A round dial gauge is pushed into a sheet-metal panel from the front, and its bezel stops it there. Your part holds it from behind.

The panel is 1.5 mm thick with a 53 mm hole. Behind the panel's front face, the gauge's case is 52 mm across and ends at 26 mm. From the case's back a 15 mm square block stands out 10 mm, with a round stem beyond it. Two M4 studs, also 10 mm long, stand 18 mm above and below the gauge's axis.

A hose on the stem can push the gauge forward with 30 N. The gauge must come out again with a spanner, without marking the panel's front. The bay is dry and stays near room temperature. We build 1,200 a year.

The studs can pull the gauge's bezel against the panel if something pushes back on the panel's rear face. A stirrup does that: a web across the back of the case and two legs that reach forward past it.

It is 1.5 mm galvanised steel, 26 mm wide, laser cut and bent twice. The legs' inner faces are 28.75 mm from the axis. They clear the case by 2.75 mm and land 2.25 mm outside the panel's hole.

The web lies 0.5 mm behind the case, so that the legs take the nuts' pull before the web can touch. A 16 mm square hole passes the block, and 4.5 mm holes fit the studs.

The weakest place is beside the square hole, where 10 mm of web is left. With 15 N at each stud, 11.5 mm from its leg, bending is 15 x 11.5 / 3.75 = 46 MPa. The nuts should be tightened only lightly.

CAD program (build123d, mm):

```python
"""Gauge clamp. A stirrup whose legs press on the back of the panel."""

from build123d import *

CLEAR = {3: 3.4, 4: 4.5, 5: 5.5, 6: 6.6, 8: 9, 10: 10.5, 12: 12.5, 16: 16.4, 20: 20.4}
PANEL_T = 1.5
GAUGE_CASE_D = 52
GAUGE_CASE_L = 26
GAUGE_STUD_PITCH = 36
GAUGE_CLAMP_T = 1.5
GAUGE_CLAMP_Z = -GAUGE_CASE_L - 0.5 - GAUGE_CLAMP_T


def strip(points, t, r, plane=Plane.XZ):
    """The section of a folded strip along its middle line, r inside the bends."""
    with BuildSketch(plane) as outline:
        with BuildLine():
            FilletPolyline(*points, radius=r + t / 2)
        trace(line_width=t)
    return outline.sketch


t, half, web = GAUGE_CLAMP_T, GAUGE_CASE_D / 2 + 3.5, GAUGE_CLAMP_Z + GAUGE_CLAMP_T / 2
with BuildPart() as clamp:
    extrude(strip([(-half, -PANEL_T), (-half, web), (half, web), (half, -PANEL_T)], t, t, Plane.YZ), amount=13, both=True)
    with BuildSketch(Plane.XY.offset(GAUGE_CLAMP_Z)):
        Rectangle(16, 16)
        with GridLocations(0, GAUGE_STUD_PITCH, 1, 2):
            Circle(CLEAR[4] / 2)
    extrude(amount=t, mode=Mode.SUBTRACT)

result = clamp.part
```
